This is the on/off button in the roof of a palm-sized quadcopter. It passes a finger's push to a switch on the board below, and must neither drop out nor turn, since it carries the power sign.

Heights in mm from the floor, all about the button's own axis. The roof's surface is at 35.8, and its hole is 6.75 across. Under the roof is a guide sleeve, open from below, from 31.9 up to a stop at 34.7. Its bore is 8.24, with a flat 3.62 from the axis on the tail side. The switch's plunger is 1.6 across, has its top at 29.3, travels 0.25 and needs 1.6 N.

At rest the button should be flush and touch the plunger without pressing it. We fit it from below, with the roof lying on its back. Expect 100,000 a year and greasy fingers.

A flange wider than the hole keeps the button in, and a flat on the flange keeps the sign straight. The head is 6.4 mm across, which leaves about 0.17 mm all round. The flange is 8 mm across, with its flat 3.5 mm from the axis, so it runs in the sleeve with 0.12 mm of room. It is 2.25 mm deep, which guides the button against tilting when it is pressed off centre.

At rest the flange's top is 0.3 mm below its stop, so the stem settles on the plunger at 29.3 mm whatever the small errors in height. The flange ends 0.25 mm above the sleeve's foot, so it stays guided over the full travel.

ABS suits a small part with a visible face. The inside is hollowed to 4.8 mm across, which leaves a 1.1 mm top and at most 1.6 mm round the flange, so that the head itself is no thick lump. A 1.6 mm stem, slightly tapered, reaches down to the switch. A solid one would be 1.7 mm thick where it meets the 1.1 mm top, and likely to draw a sink into the middle of the sign. So the stem is a cross of two ribs, 0.6 mm thick at the top and 0.5 mm at the switch. Where they cross, it measures 0.85 mm from corner to corner, half as much as the solid one. The sign is sunk 0.15 mm, out of the way of wear.

The model, in OpenSCAD:

```openscad
// Power button.

$fn = 96;

ROOF = 1.1;
LEAST_DRAFT = 0.6;
CREST_Z = 35.8;
GROOVE_W = 0.4;
BUTTON_D = 6.4;
BUTTON_TRAVEL = 0.25;
BUTTON_FLANGE_D = 8;
BUTTON_FLAT = 3.5;
BUTTON_SEAT_Z = 34.4;
BUTTON_GUIDE_Z = 31.9;
STEM_RIB = [1.7, 0.6];  // width and thickness at the top; it tapers to 1.6 and 0.5 at the switch
BOARD_T = 0.8;
BOARD_Z = 26.5;
SWITCH_H = 2;
BOARD_TOP = BOARD_Z + BOARD_T;
CHAMFER = 0.2;
SIGN_DEPTH = 0.15;
eps = 0.01;

module button_cap() {
    r = BUTTON_D / 2;
    rotate_extrude()
        polygon([
            [0, BUTTON_SEAT_Z - eps],
            [r, BUTTON_SEAT_Z - eps],
            [r, CREST_Z - CHAMFER],
            [r - CHAMFER, CREST_Z],
            [0, CREST_Z]
        ]);
}

module button_flange() {
    r = BUTTON_FLANGE_D / 2;
    intersection() {
        circle(r);
        translate([-r - 1, -r - 1])
            square([r + 1 + BUTTON_FLAT, 2 * r + 2]);
    }
}

// A rib of the given size at the height root, narrowing down to the height tip; it runs eps into the roof.
module stem_rib(size, root, tip) {
    top = size + 2 * eps * tan(LEAST_DRAFT) * [1, 1];
    bottom = size - 2 * (root - tip) * tan(LEAST_DRAFT) * [1, 1];
    translate([0, 0, tip])
        linear_extrude(root - tip + eps, scale = [top.x / bottom.x, top.y / bottom.y])
            square(bottom, center = true);
}

module power_sign() {
    difference() {
        circle(1.9);
        circle(1.9 - GROOVE_W);
        translate([-1.5, 0])
            square([2, 1.4], center = true);
    }
    translate([-0.9, 0])
        square([2.4, GROOVE_W], center = true);
}

difference() {
    union() {
        difference() {
            union() {
                button_cap();
                translate([0, 0, BUTTON_GUIDE_Z + BUTTON_TRAVEL])
                    linear_extrude(BUTTON_SEAT_Z - BUTTON_GUIDE_Z - BUTTON_TRAVEL)
                        button_flange();
            }
            translate([0, 0, BUTTON_GUIDE_Z])
                cylinder(d = BUTTON_D - 1.6, h = CREST_Z - ROOF - BUTTON_GUIDE_Z);
        }
        // stem: a cross, since a solid one would sink the sign
        for (size = [STEM_RIB, [STEM_RIB.y, STEM_RIB.x]])
            stem_rib(size, CREST_Z - ROOF, BOARD_TOP + SWITCH_H);
    }
    // the power sign
    translate([0, 0, CREST_Z - SIGN_DEPTH])
        linear_extrude(SIGN_DEPTH + eps)
            power_sign();
}
```
